We need a removable cover for the electrics bay on each flank of the truck, flush with the plastic hood ahead of it. Datum: truck's centre plane x = 0, z up from the floor, y = 0 at the middle of the bay.

The hood ends at y = −128.5, the fork-face wall at y = 126.5. The hood's side is upright at x = 342.5 from its lower edge at z = 265 up to z = 345, then leans inward by 24.5° with a 90 mm radius between, and turns with 36 mm onto a top at z = 667. The roof plate's top is at z = 663. M6 threads wait at z = 285 in a frame face at x = 341, and in the roof at x = 163, all at y = ±85. A lamp on the roof occupies everything inboard of x = 149.

An emergency stop with a 22 mm neck and a 60 mm collar goes on the slope at z = 578, y = 0. The bay needs at least 2000 mm² of air openings near z = 440, none wider than 6 mm. Mechanics remove the cover often. 800 a year.

It must follow a curved hood, take knocks and come off often. Sheet steel does that without a forming tool: 1.52 mm S235, cut by laser, with two rolled bends.

The section stands upright from z = 265, leans in by 24.5° with a 90 mm outer radius, and turns onto the roof with 36 mm, like the hood. Its top flange ends at x = 151, clear of the lamp. Laid straight on the roof, the flange's outer face would lie at z = 664.5, 2.5 mm below the hood's top. A steel strip, 2.5 mm thick and 20 mm wide, is therefore spot-welded under the flange and raises that face to z = 667, flush with the hood. It comes off with the cover, so it can't get lost. Through flange and strip, an M6 x 10 screw still reaches 6 mm into the roof. The cover is 253 mm long, which leaves a 2 mm joint to the hood.

Four 7 mm holes take M6 screws, two low on the side and two on the roof, so they can be reached from outside. The stop button sits in a 22.3 mm hole square to the slope, where the sheet is flat well beyond its collar. Five slots, 5 mm wide and up to 110 mm long, form an oblong vent of about 2500 mm². Everything is symmetrical about y = 0, so one part turned round fits the other side.

The model, in CadQuery:

```python
"""Side cover. Follows the hood's outline; the stop button and an oblong vent sit in its flank."""

import math
import cadquery as cq

sin = lambda degrees: math.sin(math.radians(degrees))
cos = lambda degrees: math.cos(math.radians(degrees))
tan = lambda degrees: math.tan(math.radians(degrees))
T2 = 1.52
HALF_WIDTH, FACE_Y = 342.5, 405
ROOF_Z, ROOF_Y = 663, 152
FLANK_Z, FLANK_ANGLE, FLANK_R, SHOULDER_R = 345, 24.5, 90, 36
PAD_T, PAD_W = 2.5, 20  # the steel strip under the top flange
TOP_Z = ROOF_Z + PAD_T + T2  # level with the hood's top
SHOULDER_X = HALF_WIDTH - (TOP_Z - FLANK_Z) * tan(FLANK_ANGLE)
COVER_EDGE, COVER_MID = 151, (ROOF_Y + FACE_Y) / 2
COVER_SCREW_YS, COVER_SCREW_X, COVER_SCREW_Z = (COVER_MID - 85, COVER_MID + 85), 163, 285
STOP_Z, VENT_Z, VENT_L, VENT_W, VENT_SLOT, VENT_PITCH = 578, 440, 110, 56, 5, 10
STOP_X, VENT_X = (HALF_WIDTH - (z - FLANK_Z) * tan(FLANK_ANGLE) for z in (STOP_Z, VENT_Z))
HOOD_BOTTOM = 265


def flank_bend(r, angle):
    """The point at an angle on the lower bend, r from its centre."""
    x, z = HALF_WIDTH - FLANK_R, FLANK_Z - FLANK_R * tan(FLANK_ANGLE / 2)
    return x + r * cos(angle), z + r * sin(angle)


def shoulder_bend(r, angle):
    """The point at an angle on the upper bend, r from its centre."""
    x, z = SHOULDER_X - SHOULDER_R * tan((90 - FLANK_ANGLE) / 2), TOP_Z - SHOULDER_R
    return x + r * cos(angle), z + r * sin(angle)


def flank_plane(x, z):
    """A workplane on the sloping flank, facing outwards, with its x axis along y."""
    return cq.Workplane(cq.Plane((x, 0, z), (0, 1, 0), (cos(FLANK_ANGLE), 0, sin(FLANK_ANGLE))))


half = (FACE_Y - ROOF_Y) / 2
flank_mid, shoulder_mid = FLANK_ANGLE / 2, (FLANK_ANGLE + 90) / 2
flank_r, shoulder_r = FLANK_R - T2, SHOULDER_R - T2  # inside the bends

cover = (
    cq.Workplane("XZ")
    .moveTo(HALF_WIDTH, HOOD_BOTTOM)
    .lineTo(*flank_bend(FLANK_R, 0))
    .threePointArc(flank_bend(FLANK_R, flank_mid), flank_bend(FLANK_R, FLANK_ANGLE))
    .lineTo(*shoulder_bend(SHOULDER_R, FLANK_ANGLE))
    .threePointArc(shoulder_bend(SHOULDER_R, shoulder_mid), shoulder_bend(SHOULDER_R, 90))
    .lineTo(COVER_EDGE, TOP_Z)
    .lineTo(COVER_EDGE, TOP_Z - T2)
    .lineTo(*shoulder_bend(shoulder_r, 90))
    .threePointArc(shoulder_bend(shoulder_r, shoulder_mid), shoulder_bend(shoulder_r, FLANK_ANGLE))
    .lineTo(*flank_bend(flank_r, FLANK_ANGLE))
    .threePointArc(flank_bend(flank_r, flank_mid), flank_bend(flank_r, 0))
    .lineTo(HALF_WIDTH - T2, HOOD_BOTTOM)
    .close()
    .extrude(half, both=True)
)

pad = cq.Workplane("XY").box(PAD_W, 2 * half, PAD_T).translate((COVER_EDGE + PAD_W / 2, 0, ROOF_Z + PAD_T / 2))
cover = cover.union(pad)  # spot-welded to the flange

flank_screws = (
    cq.Workplane("YZ", origin=(HALF_WIDTH, 0, 0))
    .pushPoints([(y - COVER_MID, COVER_SCREW_Z) for y in COVER_SCREW_YS])
    .circle(7 / 2)
    .extrude(-T2)
)
top_screws = (
    cq.Workplane("XY", origin=(0, 0, ROOF_Z))
    .pushPoints([(COVER_SCREW_X, y - COVER_MID) for y in COVER_SCREW_YS])
    .circle(7 / 2)
    .extrude(PAD_T + T2)
)
stop = flank_plane(STOP_X, STOP_Z).circle(22.3 / 2).extrude(-T2)
cover = cover.cut(flank_screws).cut(top_screws).cut(stop)

for y in (VENT_PITCH * k for k in range(-2, 3)):
    length = VENT_L - VENT_W + 2 * math.sqrt((VENT_W / 2) ** 2 - y**2)
    cover = cover.cut(flank_plane(VENT_X, VENT_Z).center(y, 0).slot2D(length, VENT_SLOT, 90).extrude(-T2))

result = cover
```
